Last gear in the wheel drive of a household robot, on the wheel's own axle. Heights z are from the gearcase's outside face on the motor's side; the floor inside it lies at z 2.5.

It is driven by an acetal pinion of module 0.7 with 12 teeth, shifted out by 0.3 module, at a centre distance of 21 mm; the pinion's teeth run from z 12.1 to 18.8. The reduction is 4:1. On the pinion's shaft sits a larger gear, 12.35 mm in radius, from z 8.1 to 12.1, which this part has to pass.

The steel axle has a knurled seat, 4.7 mm over its crests, from z 8.85 to 18.85, and is pressed in from outside after the gear is in place. The axle's bushes end at z 7.7 and begin at z 19; the inner one is 8 mm across. Stalled, the wheel takes 0.5 N m. The case is greased and closed, and the drive should be quiet.

Four to one on 12 teeth means 48, with a pitch radius of 16.8 mm, shifted in by 0.3 module to suit the pinion. I mould it in nylon, which runs quietly against acetal, and leave 0.25 module of backlash because nylon swells with moisture.

At stall a tooth carries 500 / 16.8 = 30 N. The teeth are 5.7 mm wide. Shifted in and thinned for the backlash, they are 1.27 mm thick at the root, and a load at the tip has a lever of 1.5 mm, so the root sees about 6 × 30 × 1.5 / (5.7 × 1.27²) = 29 MPa. Moist nylon yields at some 40 MPa, so the tooth bears a stall, but without much to spare. Between rim and hub a 2 mm web keeps the section even, so the wheel stays round as it cools.

The hub is 11 mm across below the teeth and passes the neighbouring gear by 3 mm. It runs from z 7.85 to 18.85 and fills the space between the bushes with 0.15 mm at each end. The inner bush thus backs the gear while the axle is pressed in. The bore of 4.42 mm lets the knurl bite over 10 mm of length.

The part in CadQuery (millimetres):

```python
"""Output gear."""

import math
import cadquery as cq

THIN = 2
DRAFT = 1
WHEEL_STAGES = [(0.5, 12, 44), (0.5, 12, 48), (0.7, 12, 48)]  # module, teeth of pinion and wheel
SHIFT, BACKLASH = 0.3, 0.25  # in modules; the backlash leaves room for nylon to swell
OUTPUT_GEAR_Z = (12.7, 18.4)
AXLE_SEAT_D = 4.5
BUSH_Z = 19
INNER_BUSH_L = 4
INNER_BUSH_Z = 3.7
OUTPUT_HUB_Z = (INNER_BUSH_Z + INNER_BUSH_L + 0.15, BUSH_Z - 0.15)  # between the bushes; the inner one backs the gear while the axle is pressed in


def polar(radius, angle):
    return radius * math.cos(math.radians(angle)), radius * math.sin(math.radians(angle))


def teeth(plane, module, count):
    """Outline of a wheel with involute teeth of 20 degrees, shifted in, with a gap on -x."""
    pressure = math.radians(20)
    shift = -SHIFT
    pitch = module * count / 2
    base, root = pitch * math.cos(pressure), pitch + module * (shift - 1.25)
    tip = pitch + module * (shift + 1)
    start = max(base, root)

    def half(radius):
        angle = math.acos(min(base / radius, 1))
        return math.degrees((math.pi / 2 + 2 * shift * math.tan(pressure) - BACKLASH / 2) / count + math.tan(pressure) - pressure - math.tan(angle) + angle)

    middle_r, step = start + 0.4 * (tip - start), 360 / count
    first = 180 + step / 2
    outline = plane.moveTo(*polar(start, first - half(start)))
    for middle in (first + k * step for k in range(count)):
        following = middle + step - half(start)
        outline = (
            outline
            .threePointArc(polar(middle_r, middle - half(middle_r)), polar(tip, middle - half(tip)))
            .lineTo(*polar(tip, middle + half(tip)))
            .threePointArc(polar(middle_r, middle + half(middle_r)), polar(start, middle + half(start)))
        )
        if start > root + 0.05:
            outline = outline.lineTo(*polar(root, middle + half(start))).lineTo(*polar(root, following))
        outline = outline.lineTo(*polar(start, following))
    return outline.close()


def cored_wheel(stage, low, high, hub_d):
    """A gear wheel: rim, hub and a web between them."""
    module, _, count = stage
    ring_d = module * (count - 3.1) - 3
    deep = (high - low - THIN) / 2
    wheel = teeth(cq.Workplane("XY", origin=(0, 0, low)), module, count).extrude(high - low)
    for z in (low, high - deep):
        ring = cq.Workplane("XY", origin=(0, 0, z)).circle(ring_d / 2).circle(hub_d / 2).extrude(deep)
        wheel = wheel.cut(ring)
    return wheel


lower_hub = (
    cq.Workplane("XY", origin=(0, 0, OUTPUT_GEAR_Z[0]))
    .workplane(invert=True)
    .circle(11 / 2)
    .extrude(OUTPUT_GEAR_Z[0] - OUTPUT_HUB_Z[0], taper=DRAFT)
)
upper_hub = (
    cq.Workplane("XY", origin=(0, 0, OUTPUT_GEAR_Z[1]))
    .circle(8 / 2)
    .extrude(OUTPUT_HUB_Z[1] - OUTPUT_GEAR_Z[1])
)

result = (
    cored_wheel(WHEEL_STAGES[2], *OUTPUT_GEAR_Z, 11)
    .union(lower_hub)
    .union(upper_hub)
    .faces(">Z")
    .workplane(origin=(0, 0, 0))
    .hole(AXLE_SEAT_D - 0.08)
)
```
